A toothed belt turns the hollow input of a robot's forearm reducer. The driven wheel is to be designed.

- Belt: HTD 3M, 9 mm wide. The motor's pulley has 40 teeth and flanges that guide the belt. The reduction is 1.5 to 1.
- The reducer's input end is 42 mm in diameter, with six M3 tapped holes on a 35.5 mm circle, 5.8 mm deep.
- The belt's middle runs 5.65 mm behind that end face. The reducer's fixed housing begins 6 mm in front of the face.
- A cable tube of 27 mm outside diameter, which turns with the forearm, passes through the centre.
- Peak torque 3 N m at up to 2,750 rpm, reversing constantly.
- The space is closed and dry.
- 400 a year.

A ratio of 1.5 to a 40-tooth pulley means 60 teeth. The pitch diameter is 60 × 3 / π = 57.3 mm, and the outside is 56.5 mm. Stock pulleys do not offer this large bore with a screw circle, so I make it, turned from 6061-T6 to keep the inertia low.

The grooves are milled half from each face. A cutter under 1.8 mm then has to reach only 5.5 mm into the 11 mm wide rim. The motor's pulley guides the belt, so this one needs no flanges.

A collar 2.5 mm long, with a 42 mm bore, centres the pulley on the reducer and stops 3.5 mm short of its housing. The 30 mm main bore clears the cable tube by 1.5 mm all round. Six M3 screws clamp it: at 3 kN each, friction holds 6 × 3,000 × 0.15 × 0.01775 = 48 N m, far above 3 N m.

The part in build123d (millimetres):

```python
"""J4 pulley. Z is its axis and points toward the reducer, whose input end face lies on z = 11; the belt's middle runs at z = 5.35."""

import math
from typing import NamedTuple
from build123d import *

LEAD_IN = 0.5  # chamfer at the mouth of a seat
PITCH = {3: 0.5, 4: 0.7, 5: 0.8, 6: 1, 8: 1.25, 10: 1.5, 12: 1.75}
TAP_DRILL = {3: 2.5, 4: 3.3, 5: 4.2, 6: 5, 8: 6.8, 10: 8.5, 12: 10.2}
CLEAR = {3: 3.4, 4: 4.5, 5: 5.5, 6: 6.6, 8: 9, 10: 11, 12: 13.5}
DRILL_POINT, JIG_POINT = 140, 118  # on the machining centre and on the drill press
ON = (Align.CENTER, Align.CENTER, Align.MIN)
FLIP = Rot(180, 0, 0)
WAYS = {"+X": (1, 0, 0), "-X": (-1, 0, 0), "+Y": (0, 1, 0), "-Y": (0, -1, 0), "+Z": (0, 0, 1), "-Z": (0, 0, -1)}


def facing(way, x=0, y=0, z=0):
    """The plane through x, y, z that looks that way. Its own x is the piece's X, or Y where it looks along X."""
    return Plane(origin=(x, y, z), x_dir=(0, 1, 0) if "X" in way else (1, 0, 0), z_dir=WAYS[way])


def polar(radius, angle, about=(0, 0)):
    return about[0] + radius * math.cos(math.radians(angle)), about[1] + radius * math.sin(math.radians(angle))


def ring(circle, count, start=0):
    return [polar(circle / 2, start + k * 360 / count) for k in range(count)]


def rise(run, angle):
    return run * math.tan(math.radians(angle))


class Holes(NamedTuple):
    """A set of like holes that enter a plane. kind: "drilled", "tapped" or "reamed". sink: diameter and depth of a counterbore."""
    plane: Plane
    points: list
    d: float
    depth: float
    kind: str = "drilled"
    through: bool = False
    sink: tuple = None
    pitch: float = None
    point: float = DRILL_POINT

    @property
    def lead(self):
        return self.pitch or PITCH[self.d]

    @property
    def drill(self):
        if self.kind == "tapped":
            return self.d - self.pitch if self.pitch else TAP_DRILL[self.d]
        return self.d - 0.2 if self.kind == "reamed" else self.d

    @property
    def drill_depth(self):
        if self.through or self.kind == "drilled":
            return self.depth
        return self.depth + (3 * self.lead if self.kind == "tapped" else 0.5 if self.point == JIG_POINT else 1.5)

    def places(self, lift=0):
        """Where a screw's head bears in each hole."""
        return [self.plane.location * Pos(x, y, lift - (self.sink[1] if self.sink else 0)) for x, y in self.points]

    def exits(self):
        """The same for screws that go in from the far end."""
        return [self.plane.location * Pos(x, y, -self.depth) * FLIP for x, y in self.points]


class Seat(NamedTuple):
    """A stepped bore that enters a plane: (diameter, depth) from the widest step to the narrowest."""
    plane: Plane
    steps: list


def turned(profile):
    """The half section (radius, z) of a round piece, to be revolved about Z. A third number is a chamfer on that corner."""
    points = []
    for before, corner, after in zip(profile[-1:] + profile[:-1], profile, profile[1:] + profile[:1]):
        here = Vector(corner[:2])
        points += [here + (Vector(other[:2]) - here).normalized() * corner[2] for other in (before, after)] if len(corner) > 2 else [here]
    return Face(Wire.make_polygon([(p.X, 0, p.Y) for p in points]))


def drill(*sets):
    """Cuts sets of holes in the part being built. A blind hole ends in the drill's point."""
    for holes in sets:
        r, core, deep = holes.d / 2, holes.drill / 2, holes.drill_depth
        top, sunk = (holes.sink[0] / 2, holes.sink[1]) if holes.sink else (r, 0)
        wall = [(top, 0), (top, -sunk), (r, -sunk)] if holes.sink else [(r, 0)]
        if holes.through:
            foot = [(r, -deep), (0, -deep)]
        else:
            foot = [(r, -holes.depth), (core, -holes.depth)] * (core < r) + [(core, -deep), (0, -deep - rise(core, 90 - holes.point / 2))]
        tool = Solid.revolve(turned([(0, 0), *wall, *foot]), 360, Axis.Z)
        add([holes.plane.location * Pos(x, y) * tool for x, y in holes.points], mode=Mode.SUBTRACT)


def bore(*seats):
    """Cuts stepped bores in the part being built, each step with its lead-in."""
    for seat in seats:
        profile, top = [(0, 0)], 0
        for d, depth in seat.steps:
            profile += [(d / 2 + LEAD_IN, -top), (d / 2, -top - LEAD_IN), (d / 2, -depth)]
            top = depth
        add(seat.plane.location * Solid.revolve(turned([*profile, (0, -top)]), 360, Axis.Z), mode=Mode.SUBTRACT)


class Belt(NamedTuple):
    """An HTD 3M belt, 9 wide, round two pulleys."""
    teeth: int
    driver: int
    driven: int

    @property
    def radii(self):
        return [n * BELT_PITCH / (2 * math.pi) for n in (self.driver, self.driven)]

    @property
    def centres(self):
        (r0, r1), apart = self.radii, self.teeth * BELT_PITCH / 2
        for _ in range(20):
            a = math.asin((r0 - r1) / apart)
            apart = (self.teeth * BELT_PITCH - r0 * (math.pi + 2 * a) - r1 * (math.pi - 2 * a)) / (2 * math.cos(a))
        return apart

    @property
    def slant(self):
        return math.asin((self.radii[0] - self.radii[1]) / self.centres)

    @property
    def phases(self):  # how far each pulley is turned, so that its grooves take the belt's teeth
        start, left = 90 - math.degrees(self.slant), (BELT_PITCH / 2 - self.centres * math.cos(self.slant)) % BELT_PITCH
        return (start + 180 / self.driver) % (360 / self.driver), (start - math.degrees(left / self.radii[1])) % (360 / self.driven)


J4_INPUT_END = (42, 35.5, 6, 3)  # diameter, screw circle, count, thread
BELT_PITCH = 3
BELT_LAND = 0.38
PULLEY_GROOVE = 1.28
J4_BELT = Belt(95, 40, 60)
HTD_GROOVE = (0.91, 15, 0.3)  # of a 3M pulley: root radius, flank angle, tip radius
J4_PULLEY_WIDTH, J4_PULLEY_RIM, J4_PULLEY_BORE = 11, (50, 2.5), 30
J4_PULLEY_R = J4_BELT.radii[1] - BELT_LAND
J4_PULLEY_HOLES = Holes(facing("-Z"), ring(*J4_INPUT_END[1:3]), CLEAR[3], J4_PULLEY_WIDTH, through=True)


def pulley_groove():
    """One groove of the J4 pulley, on +X, as its corners from the tip of one tooth to the next: (point, centre of the arc that ends there)."""
    root, flank, tip = HTD_GROOVE
    centre, along, across = Vector(J4_PULLEY_R - PULLEY_GROOVE + root, 0), Vector(polar(1, flank)), Vector(polar(1, flank + 90))
    foot = centre + across * (root + tip)
    run = math.sqrt(foot.dot(along) ** 2 - foot.length ** 2 + (J4_PULLEY_R - tip) ** 2) - foot.dot(along)
    corner = foot + along * run
    low, high, rim = centre + across * root, corner - across * tip, corner.normalized() * J4_PULLEY_R
    other = lambda p: Vector(p.X, -p.Y)
    return [(other(rim), None), (other(high), other(corner)), (other(low), None), (low, centre), (high, None), (rim, corner)]


def lift(z):
    return Pos(0, 0, z)


(start, _), (a, _), (b, _), (c, _), (d, _), (end, _) = pulley_groove()
with BuildPart() as pulley:
    with BuildSketch():
        with BuildLine(mode=Mode.PRIVATE) as tooth:
            RadiusArc(start, a, -HTD_GROOVE[2])
            Line(a, b)
            RadiusArc(b, c, HTD_GROOVE[0])
            Line(c, d)
            RadiusArc(d, end, -HTD_GROOVE[2])
            RadiusArc(end, start.rotate(Axis.Z, 360 / J4_BELT.driven), -J4_PULLEY_R)
        make_face([edge.rotate(Axis.Z, k * 360 / J4_BELT.driven) for k in range(J4_BELT.driven) for edge in tooth.edges()])
    extrude(amount=J4_PULLEY_WIDTH, dir=(0, 0, 1))
    Cylinder(J4_PULLEY_RIM[0] / 2, J4_PULLEY_WIDTH + J4_PULLEY_RIM[1], align=ON)
    bore(Seat(Plane.XY.offset(J4_PULLEY_WIDTH + J4_PULLEY_RIM[1]), [(J4_INPUT_END[0], J4_PULLEY_RIM[1]), (J4_PULLEY_BORE, J4_PULLEY_WIDTH + J4_PULLEY_RIM[1])]))
    drill(J4_PULLEY_HOLES)

result = pulley.part
```
